- Joins a rubber gas hose to a screwed union on a cutting machine; every hose has one at each end.
- Yearly need: 18,000, six a machine.
- Datum: the union's end face; positive is toward the hose.
- Union seat: a 60° cone, 9 mm across at the face, narrowing to a 4 mm bore.
- Union nut: an 11 mm bore, with a shoulder at +3.5 mm that pushes the tail home. The hole behind is 7.8 mm. The nut ends at +6 mm and must slip on from the hose's end.
- Hose: 13 mm outside, nominal 6 mm bore. A crimped ferrule covers it up to +26 mm and closes on the tail at 7.5 mm diameter, from +7 to +8.5 mm.
- Oxygen at 6 bar or fuel gas at 0.5 bar; the hose gets tugged.

The joint must seal metal to metal and hold the hose against a pull. C360 beds into the seat under the nut and turns cleanly from bar, nose first.

The nose is a 60° cone that matches the seat and widens into a 10.4 mm collar. The collar fits the nut's 11 mm bore, and at +3.5 mm its back gives the shoulder a ring 1.3 mm wide to push on.

Nothing behind the collar may exceed 7.8 mm, or the nut won't go on. Shank and barbs are therefore both 7.5 mm, and the ferrule closes on the plain shank. Three barbs, 5 mm apart, slope down to 6.5 mm toward the hose's end: the hose slides on and the steep backs hold it. They end at +26 mm, so the ferrule grips the hose over all of them.

A 4 mm bore runs through to match the union's, and leaves 1.25 mm of wall between the barbs and 1 mm at the nose's tip.

The part in FreeCAD (millimetres):

```python
"""Hose tail."""

import math
import FreeCAD as App
import Part
from FreeCAD import Vector

TAIL_L = 26
UNION_SEAT, UNION_COLLAR, COLLAR_BACK = 9, 10.4, 3.5
Z = Vector(0, 0, 1)


def tan(degrees):
    return math.tan(math.radians(degrees))


def turned(profile):
    """A piece from round bar."""
    points = [Vector(r, 0, z) for r, z in profile]
    face = Part.Face(Part.makePolygon(points + points[:1]))
    return face.revolve(Vector(0, 0, 0), Z, 360)


def nose(seat, collar):
    """A tail's cone, and the collar that its nut bears on; z = 0 lies in the seat's mouth."""
    tip = -1.5 / tan(30)
    return [(2, tip), (seat / 2 - 1.5, tip), (collar / 2, (collar - seat) / 2 / tan(30)), (collar / 2, COLLAR_BACK)]


def barbs(radius, start, count):
    return [c for k in range(count) for c in ((radius - 0.5, start + 5 * k), (radius, start + 5 * k), (radius - 0.5, start + 5 * k + 3.5))]


HOSE_TAIL = [*nose(UNION_SEAT, UNION_COLLAR), (3.75, COLLAR_BACK), (3.75, 11), (3.25, 11), *barbs(3.75, TAIL_L - 13.5, 3), (2, TAIL_L)]

result = turned(HOSE_TAIL)
Part.show(result)
```
